- One piece for two places on an 8 mm upright rod.
- Upper place: it carries a stack that a wing nut presses down with about 800 N. The stack's lowest piece is a dish 100 mm across that rises toward its rim; its middle is flat over 28 mm, with an 8.2 mm hole. The rod has a pocket here, 4.1 mm wide and 2 mm deep, centred 5 mm below the stack.
- Lower place: it marks the height of a 0.9 kg unit that rests on it by a ledge. The recess under the ledge is 10 mm high, and its back wall is 8.5 mm from the rod's axis. The rod is plain here, and the height must stay adjustable.
- Nothing may stick out to catch fingers or cloth.
- Ten a year, indoors, dark finish.

Two jobs with one part means ten equal rings from the lathe instead of two batches of five. A plain ring with one M4 set screw at half height covers both.

The recess allows up to 17 mm across, and I take 16 mm. The wall is then just under 4 mm. On the plain rod an M4 × 4 screw ends flush with the outside, and in the pocket an M4 × 6 screw does the same.

At the upper place friction alone would be a gamble against 800 N, so the screw's end sits in the pocket and works in shear. Over its 3.1 mm core that's about 105 MPa, which a hardened set screw takes easily. At the lower place the screw only has to hold 9 N.

The 10 mm height fills the recess and puts the screw 5 mm below the top face, in line with the pocket. Bore 8.1 mm, edges broken 0.5 mm, blackened.

The part in FreeCAD (millimetres):

```python
"""Seat collar."""

import FreeCAD as App
import Part
from FreeCAD import Vector

LEAD_IN = 0.5
ROD_HOLE = 8.1
SEAT_D = 16
SEAT_H = 10


def ring_section(outside, bore, height, lead=0.3):
    """The half section of a ring with broken edges."""
    inner = bore / 2
    outer = outside / 2
    points = [
        Vector(inner + lead, 0, 0),
        Vector(outer - lead, 0, 0),
        Vector(outer, 0, lead),
        Vector(outer, 0, height - lead),
        Vector(outer - lead, 0, height),
        Vector(inner + lead, 0, height),
        Vector(inner, 0, height - lead),
        Vector(inner, 0, lead),
    ]
    return Part.Face(Part.makePolygon(points + points[:1]))


def drill(shape, at, along, d, depth):
    return shape.cut(Part.makeCylinder(d / 2, depth, at, along))


section = ring_section(SEAT_D, ROD_HOLE, SEAT_H, LEAD_IN)
collar = section.revolve(Vector(0, 0, 0), Vector(0, 0, 1), 360)
collar = drill(collar, Vector(0, 0, SEAT_H / 2), Vector(0, 1, 0), 4, SEAT_D)

result = collar
Part.show(result)
```
